Cables run behind a frame rail in rubber-lined clips. Each clip needs a small support on the rail.

- Datum: the rail's rear face and its horizontal centre line. The rail is a 30 mm square steel tube.
- The clip sits level, 5 mm above the centre line. Its band is 15 mm wide.
- Its M6 screw is 37 mm out from the rail. The cable's centre lies 15 or 20 mm farther out, depending on the clip.
- The clip must go on with one tool, from above.
- A hand may pull the cable with 100 N.
- It is wet outdoors, and 180 are needed a year.

Each lug is a tongue of S235 plate, laser-cut, tapped and welded to the rail. Tapping it for M6 saves a nut, so one key from above fits the clip. At 6 mm thick, the plate gives the thread one full diameter.

A pull of 100 N at 57 mm makes 5.7 N m at the root. On a section 20 mm wide and 6 mm thick that is 48 MPa.

The 20 mm width carries the 15 mm band with a little to spare. The tongue is 60 mm long, so it runs 23 mm past the screw and lies under the cable's centre for both clips. Its free corners are rounded to 3 mm. Its thread is masked when the frame is coated.

The model, in build123d:

```python
"""Cable lug.

The origin lies on the screw's axis, in the top face; z points up and x toward the rail.
The rail's rear face is at x = 37, its centre line at z = -5.
"""

from build123d import *

TUBE = 30
HALF_TUBE = TUBE / 2
STRIP = 3
POST_X = 340
BACK_X = POST_X - HALF_TUBE
CABLE_LUG = (60, 20, 6)
CABLE_SCREW_X = 288

length, width, thickness = CABLE_LUG
with BuildPart() as lug:
    with BuildSketch() as outline:
        with Locations((BACK_X - CABLE_SCREW_X, 0)):
            Rectangle(length, width, align=(Align.MAX, Align.CENTER))
        fillet(outline.vertices().group_by(Axis.X)[0], STRIP)
    extrude(amount=-thickness)
    Hole(6 / 2)

result = lug.part
```
